This shaft carries everything that turns in a servo motor. Stations are in mm behind the shoulder at the mounting face. Ahead of it is the customer's end, 11 k6 × 23, plain, with an M4 centre thread, loaded by 660 N sideways at its middle and 4.2 N m. Behind it follow a lip seal for 17 mm at 6 to 13; a 17 × 12 bearing at 16.5 to 28.5; a laminated core with an 18 mm bore and a driving tab 3.9 mm wide, between two end discs, at 40 to 82; a brake hub, 15 mm bore and 15 long, from 86.5, on a 5 mm key, with shims and a circlip; a 12 × 8 bearing at 124 to 132, with shim and circlip; and a sensor rotor with an 8 mm bore at 137 to 142, held by an M3 screw. It runs at up to 8,000 rpm. 20,000 a year.

Diameters step down both ways from a 21.5 mm collar at 28.5 to 40, so the parts go on from the nearer end, and bearings, core and brake hub each have a shoulder to stop on. C45 bar suits: it turns well and can be induction hardened where the seal runs. The weakest place is the 10.6 mm undercut behind the 11 mm end: 660 N × 11.5 mm gives 65 MPa in bending, modest for this steel.

The seal track is ground to 16.95 mm, just under the bearing's bore, so the bearing doesn't score it on the way past. Core and brake hub are pressed on seats of 18.04 and 15.03 mm; their keyways back up the press fits, and the core's is open to the rear so that the tabs can enter. Undercuts at the ground shoulders let the parts seat fully. Each circlip groove is 0.1 mm wider than its ring, on the unloaded side. Centres at both ends let the seats be ground on one axis.

The part in build123d (millimetres):

```python
"""Shaft. Origin in the shoulder, which lies in the flange face."""

import math
from build123d import *

DRAFT = 1  # degrees; only the default of slope(), which nothing on this shaft uses
LEAD_IN = 0.5
PITCH = {3: 0.5, 4: 0.7}
TIP_D, TIP_L, TIP_CHAMFER = 11, 23, 0.6  # IEC 60072 shaft end, k6
CENTRE_MOUTH, CENTRE_CLEAR, CENTRE_DEPTH, CENTRE_THREAD = 6.7, 4.3, 3.2, 10  # DIN 332 D M4
SEAL_W = 7
SEAL_AT = 6
SEAL_TRACK_D = 16.95  # under the bearing's bore, so that the bearing doesn't score it on its way on
FRONT_BORE = 17
FRONT_W = 12
FRONT_AT = 16.5
REAR_BORE = 12
REAR_W = 8
REAR_AT = 124
BEARING_PRESS = 0.01
REAR_CLIP = dict(t=1, lug=3.3, back=1.8, hole=1.7, groove=11.5, gap=3.3)  # DIN 471 12 x 1
HUB_CLIP = dict(t=1, lug=3.6, back=2.2, hole=1.7, groove=14.3, gap=3.3)  # DIN 471 15 x 1
CLIP_PLAY = 0.1  # each groove is that much wider than its circlip, on the side that takes no load
SHIM_T = 0.5
COLLAR_D, CORE_BORE, CORE_PRESS, NECK_D = 21.5, 18, 0.04, 17.5
CORE_KEYWAY_W = 4
CORE_KEYWAY_DEPTH = 1.4
HUB_BORE, HUB_PRESS, TAIL_D = 15, 0.03, 14.5  # the brake's hub is pressed on, H7 / r6
STUB_D, STUB_AT, SHAFT_END, STUB_THREAD, STUB_CENTRE = 8, 135, 142, 8, 4.2
RELIEF_L, RELIEF_DEPTH, RELIEF_R, RELIEF_RAMP = 2, 0.2, 0.4, 0.8  # DIN 509 E
KEY_W, KEY_L, KEYWAY_DEPTH = 5, 12, 3  # DIN 6885 A
STACK_AT, SHEET, LAYERS = 42.5, 0.5, 74
STACK_L = SHEET * LAYERS
DISC_T = 2.5
HUB_L = 15
HUB_SHOULDER_AT = 86
HUB_AT = HUB_SHOULDER_AT + SHIM_T
KEY_AT = HUB_AT + HUB_L / 2
DOWN = (Align.CENTER, Align.CENTER, Align.MAX)


def slope(length, degrees=DRAFT):
    return length * math.tan(math.radians(degrees))


def outline(points, plane=Plane.XY):
    """A closed polygon as a sketch; a third number rounds that corner."""
    with BuildSketch() as sketch:
        with BuildLine():
            Polyline(*[p[:2] for p in points], close=True)
        make_face()
        for x, y, radius in (p for p in points if len(p) == 3):
            fillet(sketch.vertices().sort_by_distance((x, y, 0))[0], radius)
    return plane * sketch.sketch


def half_section(points):
    """The half section of a round piece, from (radius, z) points."""
    return outline(points, Plane.XZ)


def ring(outer, inner, height):
    with BuildPart() as part:
        with BuildSketch():
            Circle(outer / 2)
            Circle(inner / 2, mode=Mode.SUBTRACT)
        extrude(amount=height)
    return part.part


def drill_depth(size, thread):
    """A blind tapped hole is drilled two pitches past its thread."""
    return thread + 2 * PITCH[size]


def tapped_hole(size, thread):
    """A blind tapped hole from z = 0 down: the thread at its major diameter, then the tap drill and its point."""
    core, deep = (size - PITCH[size]) / 2, drill_depth(size, thread)
    with BuildPart() as hole:
        revolve(half_section([(0, 0), (size / 2, 0), (size / 2, -thread), (core, -thread), (core, -deep), (0, -deep - slope(core, 20))]), Axis.Z)
    return hole.part


DISC_AT = (STACK_AT - DISC_T, STACK_AT + STACK_L)
CORE_SEAT_D, HUB_SEAT_D, STUB_SEAT_D = CORE_BORE + CORE_PRESS, HUB_BORE + HUB_PRESS, STUB_D - 0.02
FRONT_SEAT_D, REAR_SEAT_D = FRONT_BORE + BEARING_PRESS, REAR_BORE + BEARING_PRESS
REAR_CLIP_AT, HUB_CLIP_AT = REAR_AT + REAR_W + SHIM_T, HUB_AT + HUB_L + SHIM_T
CLIP_GROOVES = [(REAR_CLIP, REAR_CLIP_AT - CLIP_PLAY), (HUB_CLIP, HUB_CLIP_AT - CLIP_PLAY)]
TRACK_END = SEAL_AT + SEAL_W + 1
CORE_KEYWAY_FLOOR = CORE_BORE / 2 - CORE_KEYWAY_DEPTH


def relief(d, shoulder, way):
    """The undercut at a ground shoulder, from the seat to the shoulder; way points from the seat to the shoulder."""
    r, low = d / 2, d / 2 - RELIEF_DEPTH
    return [(r, shoulder - way * RELIEF_L), (low, shoulder - way * (RELIEF_L - RELIEF_RAMP)), (low, shoulder, RELIEF_R)]


def shaft_front(stock=0):
    """The shaft's outline from its tip to the collar, with stock for grinding on the diameters of the seats."""
    tip, track, seat = ((d + stock) / 2 for d in (TIP_D, SEAL_TRACK_D, FRONT_SEAT_D))
    collar, shoulder = COLLAR_D / 2, FRONT_AT + FRONT_W
    return [(TIP_D / 2 - TIP_CHAMFER, -TIP_L), (tip, TIP_CHAMFER + stock / 2 - TIP_L), (tip, -RELIEF_L), *relief(TIP_D, 0, 1)[1:],
            (FRONT_BORE / 2 - 0.3, 0), (track, 0.8), (track, TRACK_END), (seat, TRACK_END + LEAD_IN),
            (seat, shoulder - RELIEF_L), *relief(FRONT_BORE, shoulder, 1)[1:], (collar - 0.3, shoulder), (collar, shoulder + 0.3)]


def shaft_rear(stock=0):
    """The shaft's outline from its rear end to the collar."""
    stub, rear, hub, core = ((d + stock) / 2 for d in (STUB_SEAT_D, REAR_SEAT_D, HUB_SEAT_D, CORE_SEAT_D))
    core_end, hub_end = DISC_AT[1] + DISC_T + 1, HUB_CLIP_AT + 3
    return [(STUB_D / 2 - LEAD_IN, SHAFT_END), (stub, SHAFT_END - LEAD_IN), (stub, STUB_AT + RELIEF_L), *relief(STUB_D, STUB_AT, -1)[1:],
            (REAR_BORE / 2 - LEAD_IN, STUB_AT), (rear, STUB_AT - LEAD_IN), (rear, REAR_AT + RELIEF_L), *relief(REAR_BORE, REAR_AT, -1)[1:],
            (TAIL_D / 2, REAR_AT), (TAIL_D / 2, hub_end + 1), (hub, hub_end), (hub, HUB_SHOULDER_AT + RELIEF_L), *relief(HUB_BORE, HUB_SHOULDER_AT, -1)[1:],
            (NECK_D / 2, HUB_SHOULDER_AT), (NECK_D / 2, core_end + 1), (core, core_end), (core, DISC_AT[0] + RELIEF_RAMP), (CORE_BORE / 2 - RELIEF_DEPTH, DISC_AT[0]),
            (COLLAR_D / 2 - 0.3, DISC_AT[0]), (COLLAR_D / 2, DISC_AT[0] - 0.3)]


with BuildPart() as shaft:
    revolve(half_section([(0, -TIP_L), *shaft_front(), *shaft_rear()[::-1], (0, SHAFT_END)]), Axis.Z)
    for clip, start in CLIP_GROOVES:
        with Locations((0, 0, start)):
            add(ring(COLLAR_D, clip["groove"], clip["t"] + CLIP_PLAY), mode=Mode.SUBTRACT)
    with BuildSketch(Plane((0, HUB_BORE / 2 - KEYWAY_DEPTH, KEY_AT), x_dir=(0, 0, 1), z_dir=(0, 1, 0))):
        SlotOverall(KEY_L, KEY_W)
    extrude(amount=KEY_W, mode=Mode.SUBTRACT)
    with BuildSketch(Plane((0, CORE_KEYWAY_FLOOR, (STACK_AT + HUB_SHOULDER_AT) / 2), x_dir=(0, 0, 1), z_dir=(0, 1, 0))):
        SlotCenterToCenter(HUB_SHOULDER_AT - STACK_AT, CORE_KEYWAY_W)
    extrude(amount=CORE_KEYWAY_W, mode=Mode.SUBTRACT)  # for the laminations' tabs, open to the rear
    cone = (CENTRE_MOUTH - CENTRE_CLEAR) / 2 / math.tan(math.radians(30))
    revolve(half_section([(0, -TIP_L), (CENTRE_MOUTH / 2, -TIP_L), (CENTRE_CLEAR / 2, cone - TIP_L), (CENTRE_CLEAR / 2, CENTRE_DEPTH - TIP_L),
                          (0, CENTRE_DEPTH + slope(CENTRE_CLEAR / 2, 20) - TIP_L)]), Axis.Z, mode=Mode.SUBTRACT)
    with Locations(Plane((0, 0, -TIP_L), z_dir=(0, 0, -1))):
        add(tapped_hole(4, CENTRE_THREAD), mode=Mode.SUBTRACT)
    with Locations((0, 0, SHAFT_END)):  # the encoder's screw, with a centre for turning and grinding
        add(tapped_hole(3, STUB_THREAD), mode=Mode.SUBTRACT)
        Cone(0, STUB_CENTRE / 2, STUB_CENTRE / 2 / math.tan(math.radians(30)), align=DOWN, mode=Mode.SUBTRACT)

result = shaft.part
```
